- This bracket hangs the left leg of a small biped under its hip-turning motor, and holds the next motor, which swings the leg sideways.
- Datum: hip centre on the turning axis; x outward, y back, z up the axis (mm).
- Above: an aluminium disc, 96 across and 8 thick, underside at z = 58. It may be drilled, but six screws on a 28 circle, heads 7 across, must be reachable from below.
- Sideways motor: axis fore and aft through x = 13, z = 3. Case 92 across from y = 30 to 66; eight M3 threads on an 80 circle in its front; a 64 boss ahead of that.
- A plate turns on that motor between y = 14 and 22: radius 37, with a tooth reaching 48. The bracket must stop the tooth when its leading flank points straight outward. A separate block stops it inward; it sits on this bracket, inward and 45 degrees down from the motor's axis, on two M3 screws 16 degrees apart on an 88 circle, with a key 10 x 5 and 5 deep between them.
- Loads: 34 N m about either axis, and 34 N m about x from the next motor down, which swings the leg forward; 180 N of body weight.
- Two a year; dry lab.

Two motor axes pass each other here at right angles, 13 mm apart, so the shape is a ring with a shelf growing from its top. Printed PA12 makes both in one piece; milling it would mean cutting away most of a large block.

The ring is 25 mm long with a 3.75 mm wall round the 92.5 mm bore. Its 7 mm floor takes the motor's screws through steel sleeves, whose holes are reamed after printing.

The shelf deepens from 5 mm at its front edge to 16 mm at the ring, where bending is greatest. A round notch of 18.5 mm radius in that edge lets a driver reach the six flange screws.

Eight M4 inserts hold the disc. A sideways moment of 34 N m loads the outermost by 34,000 x 32.5 / 4,950 = 223 N. The same moment about x loads the hindmost more: 34,000 x 14.6 / 1,440 = 345 N, or about 3 MPa of shear in the nylon round an insert 5 mm across and 8 mm long. Turning torque goes through two 5 mm dowels 48 mm apart: 708 N each, or 17 MPa in the nylon. Their holes are reamed to 5.03 mm.

A heel 7 mm high on the ring's face stops the tooth.

CAD program (CadQuery, mm):

```python
"""Yaw bracket left."""

import math
import cadquery as cq

HIP_CANT = 20
ROLL_OUT, ROLL_UP = 13, 3  # the hip roll axis passes outside the yaw axis
RANGE = {"hip roll": (-35, 60)}
OVERRUN = 5  # the stop faces lie this far past the ends of a range
INSERT = {3: 5, 4: 8}  # lengths of the heat-set inserts; their holes are d + 1
PRINT_PLAY = 0.3
LEAD_IN = 0.6
SLEEVE, SLEEVE_FLANGE = {3: (5, 5)}, {3: (7.5, 1)}  # compression limiters, across and long
UNIT_D, UNIT_FRONT = 92, 8
UNIT_BOSS_D = 64
SEAT_PLAY, BOSS_PLAY = 0.5, 1  # a case floats this much in its printed seat, and so finds its screws
UNIT_CASE_R = 40
RUN_GAP = 1
PLATE = 8
RING_R = 50
YAW_FACE, ROLL_FACE = 66, 22  # yaw flange above, and roll flange behind the hip's centre
ROLL_RING_WIDTH = 25
SPARE_SPOTS = [(19, 54), (30, 53), (34, 41)]
YAW_HUB_SCREWS, YAW_HUB_PINS = [(-32.5, 6), (-24, 6), (24, 6), (32.5, 6), (-24, 33), (-14, 34), (-4, 34), (30, 30)], [(-24, 19), (24, 19)]
YAW_SHELF = [(-4, 53), (2, 46), (24, 42)]
YAW_SHELF_ROOM = 37
HUB_PIN_HOLE = (5.03, 12)  # a sliding fit, reamed in the bracket after printing: diameter and depth
ROLL_STOP_R, ROLL_STOP_ANGLES, ROLL_STOP_T, ROLL_STOP_KEY = 44, (217, 233), 7, (10, 5, 5)
ROLL_KEY_AT = (ROLL_STOP_R - 1.5, 0)
ROLL_HUB_R = 37
HUB_TOOTH = (48, 121, 135)
ROLL_HEEL_SPAN = 16  # degrees; the tooth ends its outward travel on this heel of the yaw bracket


def sin(degrees):
    return math.sin(math.radians(degrees))


def cos(degrees):
    return math.cos(math.radians(degrees))


def roll_plane(y):
    """A workplane across the roll axis; its z points forward."""
    return cq.Workplane("XZ", origin=(ROLL_OUT, y, ROLL_UP))


def unit_seat(rear):
    """The bore that takes a leg actuator from behind, and the floor that its case is drawn against.
    The screws clamp metal sleeves on the case, and these carry its torque into the floor as eight dowels."""
    floor = ROLL_FACE + UNIT_FRONT
    seat_r, boss_r = (UNIT_D + SEAT_PLAY) / 2, (UNIT_BOSS_D + BOSS_PLAY) / 2
    bore = (
        cq.Workplane("XY", origin=(ROLL_OUT, 0, ROLL_UP))
        .polyline([
            (0, ROLL_FACE), (boss_r, ROLL_FACE), (boss_r, floor), (seat_r, floor),
            (seat_r, rear - LEAD_IN), (seat_r + LEAD_IN, rear), (0, rear),
        ])
        .close()
        .revolve(360, (0, 0), (0, 1))
    )
    shoulder = SLEEVE[3][1] - SLEEVE_FLANGE[3][1]
    sleeves = (
        roll_plane(floor)
        .polarArray(UNIT_CASE_R, 22.5, 360, 8)
        .circle(SLEEVE[3][0] / 2)
        .extrude(shoulder)
    )
    flanges = (
        roll_plane(floor - shoulder)
        .polarArray(UNIT_CASE_R, 22.5, 360, 8)
        .circle((SLEEVE_FLANGE[3][0] + PRINT_PLAY) / 2)
        .extrude(floor - shoulder - ROLL_FACE + 30)
    )
    return bore, sleeves, flanges


def sector(plane, inner, outer, start, end, height, radius):
    """A piece of a ring between two angles."""
    middle = (start + end) / 2
    return (
        plane
        .moveTo(inner * cos(start), inner * sin(start))
        .lineTo(outer * cos(start), outer * sin(start))
        .threePointArc((outer * cos(middle), outer * sin(middle)), (outer * cos(end), outer * sin(end)))
        .lineTo(inner * cos(end), inner * sin(end))
        .threePointArc((inner * cos(middle), inner * sin(middle)), (inner * cos(start), inner * sin(start)))
        .close()
        .extrude(height)
        .edges("|Y")
        .fillet(radius)
    )


def make_yaw_bracket_left():
    front, under, cheek = ROLL_FACE + RUN_GAP, YAW_FACE - PLATE, ROLL_OUT - RING_R
    rear = front + ROLL_RING_WIDTH
    heel = 180 + HUB_TOOTH[2] - HIP_CANT + RANGE["hip roll"][1] + OVERRUN

    # the slanted flank aims at 25 degrees on the ring, and meets its outside a little above
    flank = math.degrees(math.atan2(under - ROLL_UP - RING_R * sin(25), 40.5 - ROLL_OUT - RING_R * cos(25)))
    meet = 2 * (flank - 90) - 25
    part = (
        cq.Workplane("XZ", origin=(0, front, 0))
        .moveTo(cheek, ROLL_UP)
        .lineTo(cheek, under)
        .lineTo(40.5, under)
        .lineTo(ROLL_OUT + RING_R * cos(meet), ROLL_UP + RING_R * sin(meet))
        .threePointArc((ROLL_OUT, ROLL_UP - RING_R), (cheek, ROLL_UP))
        .close()
        .extrude(-ROLL_RING_WIDTH)
        .edges("<Y or >Y")
        .filter(lambda e: e.Center().z < under - 1 and (e.Center().y > front + 1 or e.Center().x > cheek + 1))
        .chamfer(1.5)
    )
    part = part.cut(
        cq.Workplane("YZ", origin=(-60, 0, 0))
        .polyline([(rear + 1, 38), (rear - 12, YAW_FACE + 1), (rear + 1, YAW_FACE + 1)])
        .close()
        .extrude(130)
    )
    part = part.union(
        cq.Workplane("YZ", origin=(cheek, 0, 0))
        .polyline([(YAW_SHELF[0][0], under), *YAW_SHELF, (YAW_SHELF[-1][0] + 2, under)])
        .close()
        .extrude(-2 * cheek)
    )
    # the driver reaches the flange screws here
    part = part.cut(
        cq.Workplane("XY", origin=(0, 0, YAW_SHELF[-1][1] - 1))
        .circle(YAW_SHELF_ROOM / 2)
        .extrude(under - YAW_SHELF[-1][1] + 1)
    )
    for tool in unit_seat(rear):
        part = part.cut(tool)
    part = part.union(
        sector(roll_plane(front), ROLL_HUB_R + 2, RING_R - 1.5, heel, heel + ROLL_HEEL_SPAN, ROLL_STOP_T, 1)
    )

    top = cq.Workplane("XY", origin=(0, 0, under))
    part = part.copyWorkplane(top).pushPoints(YAW_HUB_SCREWS).hole(4 + 1, INSERT[4] + 1.5)
    part = (
        part.copyWorkplane(top)
        .pushPoints(YAW_HUB_PINS)
        .cskHole(HUB_PIN_HOLE[0], HUB_PIN_HOLE[0] + 2 * LEAD_IN, 90, HUB_PIN_HOLE[1])
    )

    middle = sum(ROLL_STOP_ANGLES) / 2
    half = (ROLL_STOP_ANGLES[1] - ROLL_STOP_ANGLES[0]) / 2
    roll_stop = cq.Workplane(cq.Plane((ROLL_OUT, front, ROLL_UP), (cos(middle), 0, sin(middle)), (0, -1, 0)))
    part = (
        part.copyWorkplane(roll_stop)
        .pushPoints([(ROLL_STOP_R * cos(a), ROLL_STOP_R * sin(a)) for a in (-half, half)])
        .hole(3 + 1, INSERT[3] + 1.5)
    )
    part = (
        part.copyWorkplane(roll_stop)
        .pushPoints([ROLL_KEY_AT])
        .rect(ROLL_STOP_KEY[0] + PRINT_PLAY, ROLL_STOP_KEY[1] + PRINT_PLAY)
        .cutBlind(-ROLL_STOP_KEY[2])
    )
    return part.cut(
        cq.Workplane("YZ", origin=(cheek, 0, 0))
        .pushPoints(SPARE_SPOTS)
        .circle((3 + 1) / 2)
        .extrude(INSERT[3] + 1.5)
    )


result = make_yaw_bracket_left()
```
